The electronics of our vacuum pump sit in a closed aluminium case, bolted sideways to the pump by three M4 × 50 cap screws. They go in from outside. I want a part round each that takes its clamp force, because the thin outer wall would be drawn in. That makes 4,500 a year.

Measure from the inner face of the wall that lies on the pump. That wall is 3 mm thick with a 4.5 mm hole, and the thread behind it is 9 mm deep. The outer face of the case is at 47 mm, and its wall has a 10.1 mm hole through which your part goes in last. On the way it passes an 11 mm hole in the circuit board, which it must not touch.

Screw heads, 7 mm across and 4 mm high, should not stand out. Indoor air, no motion.

The clamp force should run from the screw head straight to the wall on the pump. So this is a thick tube that stands on that wall and only passes through the outer one.

It is 10 mm across, which slides into the 10.1 mm hole and leaves 0.5 mm all round in the board. At 47 mm long it ends flush with the case.

The head sits in a counterbore, 8 mm wide and 7 mm deep. The depth follows from the screw: 50 mm less 40 mm of tube and 3 mm of wall puts 7 mm into the thread, which is 9 mm deep. With the head just flush, at 4 mm, only 4 mm would engage. The wall round the head is 1 mm, but it carries no clamp force; below the head it is 2.75 mm.

Turned from 6061 bar, the tube needs one drill, one counterbore and a cut to length.

The model, in OpenSCAD:

```openscad
// Screw tube.

$fn = 96;

EDGE = 0.3;  // break on turned edges
CLEAR = 4.5;  // clearance hole, M4
COUNTERBORE = 8;  // M4
BOX_W = 50;
BOX_WALL = 3;

// the drive screws lie in tubes from the outer wall
TUBE_D = 10;
TUBE_L = BOX_W - BOX_WALL;
TUBE_SINK = 7;

module half_section() {
    bore = CLEAR / 2;
    sink = COUNTERBORE / 2;
    outer = TUBE_D / 2;
    seat = TUBE_L - TUBE_SINK;

    polygon([
        [bore, EDGE], [bore + EDGE, 0],
        [outer - EDGE, 0], [outer, EDGE],
        [outer, TUBE_L - EDGE], [outer - EDGE, TUBE_L],
        [sink + EDGE, TUBE_L], [sink, TUBE_L - EDGE],
        [sink, seat],
        [bore + EDGE, seat], [bore, seat - EDGE]
    ]);
}

rotate_extrude() half_section();
```
